The lid of a bench furnace swings on a 6 mm pin behind a hot steel drum, 184 mm across, whose axis lies 104 mm in front of the pin; this bracket joins the two. Below the pin, the drum offers M4 threads 9° each side of the rear centre line, at 51 and 103 mm, and a cover ring of 93.1 mm radius comes down to 37 mm. The lid's arms are 64.2 mm apart inside, with a 1.6 mm washer at each; their bridge runs 16 mm above the pin, ends 14.7 mm behind it, and must strike the bracket at 110° of opening. A user may pull the knob with 60 N in any direction (it stands 117 mm to one side, and 104 mm in front of the pin when shut or 95.5 mm above it when open), the lid's seat may lie 1 mm high or low, and we need 3,000 brackets a year.

The bracket needs a curved seat, two pin ears and a stop. One piece of 2.5 mm S235 gives all three: laser cut, its web curved to the drum, its flanges bent back, then painted.

- The web is 76 mm high and ends 39 mm below the pin, 2 mm clear of the cover ring.
- The flanges are 60 mm apart outside, which leaves 0.5 mm of play a side with the washers in.
- The ears are 20 mm wide, with a 6.4 mm hole and a 10 mm radius round the pin. Their rear edges, 10 mm behind the pin, meet the lid's bridge at 110°.
- A 60 N sideways push with the lid shut gives 60 × 39 / 20.8 = 112 MPa across one ear, plus about 25 MPa along it. Pulled backwards with the lid open, the ear nearer the knob sees up to 70 MPa.
- Upright slots, 7.5 × 4.5 mm, let the bracket move 1.75 mm up or down, so the lid can be set flat.

The model, in FreeCAD:

```python
"""Hinge post."""

import math

import FreeCAD as App
import Part
from FreeCAD import Vector

CLEAR = {3: 3.4, 4: 4.5}  # clearance holes for M3 and M4
DRUM_D = 184
HINGE_T = 2.5
HINGE_Y = 104
POST_W, POST_WEB, POST_DOWN, EAR_R = 60, 76, 115, 10
POST_SCREWS = [(a, z) for a in (-9, 9) for z in (12, 64)]  # degrees from the back, height over the post's foot
POST_SLOT = 7.5  # sets the lid flat on its seat
PIN_HOLE = 6.4


def radial(angle, r, z):
    """A place on a round wall, its z pointing outward."""
    turn = App.Placement(Vector(0, 0, 0), App.Rotation(Vector(0, 0, 1), angle))
    return turn * App.Placement(Vector(r, 0, z), App.Rotation(Vector(0, 1, 0), 90))


def saddle(width, r, corner):
    """Outline of the hinge post, from the drum's curve back."""
    # centre of the right corner's fillet, tangent to the side and to the drum
    x = width / 2 - corner
    rise = math.sqrt((r + corner) ** 2 - x ** 2)
    y = rise - HINGE_Y
    end = math.atan2(-rise, -x)

    side = Vector(width / 2, y, 0)
    mid = Vector(x + corner * math.cos(end / 2), y + corner * math.sin(end / 2), 0)
    foot = Vector(x + corner * math.cos(end), y + corner * math.sin(end), 0)
    side_l, mid_l, foot_l = [Vector(-p.x, p.y, 0) for p in (side, mid, foot)]
    back_l = Vector(-width / 2, EAR_R, 0)
    back = Vector(width / 2, EAR_R, 0)
    return Part.Face(Part.Wire([
        Part.LineSegment(side_l, back_l).toShape(),
        Part.LineSegment(back_l, back).toShape(),
        Part.LineSegment(back, side).toShape(),
        Part.Arc(side, mid, foot).toShape(),
        Part.Arc(foot, Vector(0, r - HINGE_Y, 0), foot_l).toShape(),
        Part.Arc(foot_l, mid_l, side_l).toShape(),
    ]))


def ear(x):
    """Side plate with a round top and the pin's hole."""
    front, back = Vector(x, -EAR_R, 0), Vector(x, EAR_R, 0)
    down = Vector(0, 0, -POST_DOWN)
    outline = Part.Wire([
        Part.Arc(front, Vector(x, 0, EAR_R), back).toShape(),
        Part.LineSegment(back, back + down).toShape(),
        Part.LineSegment(back + down, front + down).toShape(),
        Part.LineSegment(front + down, front).toShape(),
    ])
    plate = Part.Face(outline).extrude(Vector(HINGE_T, 0, 0))
    pin = Part.makeCylinder(PIN_HOLE / 2, 3 * HINGE_T, Vector(x - HINGE_T, 0, 0), Vector(1, 0, 0))
    return plate.cut(pin)


def slot(length, width, depth):
    """Slot cutter along x, depth each way from the XY plane."""
    r = width / 2
    s = length / 2 - r
    outline = Part.Wire([
        Part.LineSegment(Vector(-s, -r, -depth), Vector(s, -r, -depth)).toShape(),
        Part.Arc(Vector(s, -r, -depth), Vector(s + r, 0, -depth), Vector(s, r, -depth)).toShape(),
        Part.LineSegment(Vector(s, r, -depth), Vector(-s, r, -depth)).toShape(),
        Part.Arc(Vector(-s, r, -depth), Vector(-s - r, 0, -depth), Vector(-s, -r, -depth)).toShape(),
    ])
    return Part.Face(outline).extrude(Vector(0, 0, 2 * depth))


post = saddle(POST_W, DRUM_D / 2, 2 * HINGE_T).extrude(Vector(0, 0, POST_WEB))
post = post.cut(saddle(POST_W - 2 * HINGE_T, DRUM_D / 2 + HINGE_T, HINGE_T).extrude(Vector(0, 0, POST_WEB)))
post = post.translated(Vector(0, 0, -POST_DOWN))

for x in (-POST_W / 2, POST_W / 2 - HINGE_T):
    post = post.fuse(ear(x))
post = post.removeSplitter()

drum = App.Placement(Vector(0, -HINGE_Y, 0), App.Rotation())
for a, z in POST_SCREWS:
    place = drum * radial(90 + a, DRUM_D / 2, z - POST_DOWN)
    post = post.cut(slot(POST_SLOT, CLEAR[4], 2 * HINGE_T).transformed(place.toMatrix()))

result = post
Part.show(result)
```
